- Top half of a plug-in heat control; 60,000 a year. Inside up to about 190 °C.
- Datum: knob axis; z = 0 at the joint; x away from the grill.
- Lower half: 56 mm wide, from x = −71 to a round end about x = 23; lip 1.2 × 2 mm. Screws of 2.9 mm from below at (−24, ±14.5) and (39, −5), tips at z = 10.
- Slides, up to x = −28, into an opening 57 mm wide with its roof at z = 16.4.
- Through the nose at z = 0: a 9 mm bush at y = 0, 4 mm pins at y = −19, 11 and 19.
- Sockets at those pins, x = −62 to −50, tops at z = 2.5, must not rise.
- Knob: 10 mm hub; 2.5 mm fin, out to radius 10.5, above z = 18. It turns 270° through 0° and must stop at 135° and 225°. A ring under it has a 28 mm recess up to z = 22.5.
- Lamp, 4 × 10 mm, at (−8.9, 0), top at z = 21.5.
- Inside, an upright M3 screw at (21, 0), tip at z = 13.2.
- Cord neck, 10.4 mm, leaves the round end at 76°.

At 190 °C most cheap thermoplastics creep, so the case is phenolic with 2.5 mm walls. Phenolic is too brittle for snaps; screws hold the halves. They come from below into blind holes 11 mm deep, so the top shows none.

The roof is at z = 16, which just enters the opening. The sides lean 2° for the mould and the top edges are rounded by 12 mm.

Round the knob a neck of 27 mm rises to z = 21.5, into the ring's recess, and keeps spills out. Two stops, 2.8 mm thick, stand inside it and meet the fin at 135° and 225°. The quarter turn between them is never swept, and the lamp stands there in a 4.1 mm hole.

Bars reach down from the roof to z = 2.6, 0.1 mm above the sockets, and trap them without extra parts. A groove takes the lower half's lip with 0.1 mm of play. The cord's notch is 0.5 mm tighter than its neck and grips it.

The part in CadQuery (millimetres):

```python
"""Upper case."""

from math import cos, radians, sin, tan
import cadquery as cq

WALL = 2.5
PIN_D = 4
PIN_Y = 19
EARTH_Y = 11
CASE_R = 28
CASE_NOSE = -71
CASE_END = 23
CASE_TOP = 16
NECK_R = 13.5
NECK_TOP = 21.5
DIAL_R = 16
CORD_ANGLE = 76
CASE_SCREWS, LIP_T, LIP_H = [(-24, -14.5), (-24, 14.5), (39, -5)], 1.2, 2
SLEEVE_NECK = 10.4
KNOB_OFF = -105
KNOB_FULL = 165
HUB_D = 10
FIN_T = 2.5
STOP_T = 2.8
LAMP_ANGLE = 180
LAMP_AT = 8.9
LAMP_D = 4
PROBE_BUSH_D = 9
SOCKET_T = 0.4
SOCKET_R = 0.8
SOCKET_X = -62
SOCKET_Z = -5.5
SOCKET_JAW = 6.8
SOCKET_YS = (-PIN_Y, PIN_Y, EARTH_Y)
STACK_X = -21
TIP_ROOM = 0.6
FIN_ANGLE = LAMP_ANGLE + 180 - (KNOB_OFF + KNOB_FULL) / 2


def slope(angle):
    return tan(radians(angle))


def polar(r, angle):
    return (r * cos(radians(angle)), r * sin(radians(angle)), 0)


def facing(x, y, z0, z1):
    """A workplane at z0 that looks toward z1."""
    return cq.Workplane(cq.Plane((x, y, z0), (1, 0, 0), (0, 0, z1 - z0)))


def block(x0, x1, y0, y1, z0, z1, r=0, draft=1):
    """A block that narrows from z0 toward z1."""
    outline = cq.Sketch().rect(abs(x1 - x0), abs(y1 - y0))
    if r:
        outline = outline.vertices().fillet(r).reset()
    plane = facing((x0 + x1) / 2, (y0 + y1) / 2, z0, z1)
    return plane.placeSketch(outline).extrude(abs(z1 - z0), taper=draft)


def peg(x, y, z0, z1, d, draft=1):
    """A round boss or core that narrows from z0 toward z1."""
    h = abs(z1 - z0)
    cone = cq.Solid.makeCone(d / 2, d / 2 - h * slope(draft), h, cq.Vector(x, y, z0), cq.Vector(0, 0, z1 - z0))
    return cq.Workplane(obj=cone)


def rod(x0, x1, y, z, d):
    return cq.Workplane(obj=cq.Solid.makeCylinder(d / 2, x1 - x0, cq.Vector(x0, y, z), cq.Vector(1, 0, 0)))


def case_profile(w):
    """Half of the case's cross-section, w under its skin, with its rounded shoulder."""
    high, r = CASE_TOP - w, 12 - w
    corner = w - CASE_R + high * slope(2)
    t = r * slope(44)  # from the sharp corner to the ends of the rounding
    return (
        cq.Workplane("YZ", origin=(CASE_END, 0, 0))
        .moveTo(0, 0)
        .lineTo(w - CASE_R, 0)
        .lineTo(corner - t * sin(radians(2)), high - t * cos(radians(2)))
        .tangentArcPoint((corner + t, high), relative=False)
        .lineTo(0, high)
        .close()
    )


def case_body(w=0):
    """The upper half of the control's case as a solid, w under its skin."""
    body = (
        case_profile(w)
        .extrude(CASE_NOSE - CASE_END)
        .mirror("XZ", union=True)
        .union(case_profile(w).revolve(180, (0, 0, 0), (0, 1, 0)))
        .intersect(block(CASE_NOSE + w, 70, -40, 40, 0, 2 * (CASE_TOP - w)))
    )
    if not w:
        neck = peg(0, 0, CASE_TOP, NECK_TOP, 2 * NECK_R, 2).cut(peg(0, 0, NECK_TOP, CASE_TOP, 2 * NECK_R - 4.4, 2))
        body = body.union(neck)
        for end, s in ((KNOB_OFF, -1), (KNOB_FULL, 1)):  # stops for the knob's fin
            stop = block(7, NECK_R - 1, s * (FIN_T / 2 - 0.07), s * (FIN_T / 2 + STOP_T), CASE_TOP, NECK_TOP, draft=0.5)
            body = body.union(stop.rotate((0, 0, 0), (0, 0, 1), FIN_ANGLE + end))
        body = body.union(block(DIAL_R + 3, DIAL_R + 10, -1.2, 1.2, CASE_TOP, CASE_TOP + 0.6, 1, 10))  # the index mark
    return body


def case_lip(play=0):
    """The lip that overlaps the case's seam along its sides and round its end."""
    def slot(w, z0, z1, draft=1):
        d = 2 * (CASE_R - w)
        return facing(CASE_END - 60, 0, z0, z1).slot2D(120 + d, d).extrude(abs(z1 - z0), taper=draft)

    ring = slot(WALL - LIP_T - play, 0, LIP_H + 2 * play).cut(
        slot(WALL + 5 * play - LIP_H * slope(2), LIP_H + 2 * play, 0, 2)
    )
    return ring.intersect(block(CASE_NOSE + WALL + 0.3 - 3 * play, 70, -40, 40, 0, 5))


def case_shell(*inside):
    """The upper half of the case with its inner features, notched for probe, pins and cord."""
    shell = case_body().cut(case_body(WALL))
    limit = case_body(1)
    for feature in inside:
        shell = shell.union(feature.intersect(limit))
    for y, d in (*[(y, PIN_D + 1) for y in SOCKET_YS], (0, PROBE_BUSH_D + 0.1)):
        shell = shell.cut(rod(CASE_NOSE - 1, CASE_NOSE + 3.4, y, 0, d))
    cord = rod(CASE_R - 6, CASE_R + 1, 0, 0, SLEEVE_NECK - 0.5)  # the halves squeeze the sleeve's neck
    return shell.cut(cord.rotate((0, 0, 0), (0, 0, 1), CORD_ANGLE).translate((CASE_END, 0, 0)))


SOCKET_SIDES = ((-CASE_R, 4 - PIN_Y), (EARTH_Y - 4, CASE_R))  # the bars over the sockets span these y ranges and leave air round the probe

jaws = SOCKET_Z + SOCKET_T + SOCKET_R + SOCKET_JAW + 0.1
p = case_shell(
    *[block(SOCKET_X + 4, SOCKET_X + 7, y0, y1, CASE_TOP, jaws) for y0, y1 in SOCKET_SIDES],
    *[peg(x, y, CASE_TOP, 0, 7.5) for x, y in CASE_SCREWS],
)
p = p.cut(case_lip(0.1)).cut(peg(0, 0, CASE_TOP - WALL, CASE_TOP, HUB_D + 1))
for x, y in CASE_SCREWS:
    p = p.cut(peg(x, y, 0, 11, 2.55, 0.5))
p = p.cut(peg(-STACK_X, 0, CASE_TOP - WALL, CASE_TOP - WALL + TIP_ROOM, 5))
p = p.cut(cq.Workplane("XY", origin=polar(LAMP_AT, LAMP_ANGLE)).circle(LAMP_D / 2 + 0.05).extrude(CASE_TOP))

result = p
```
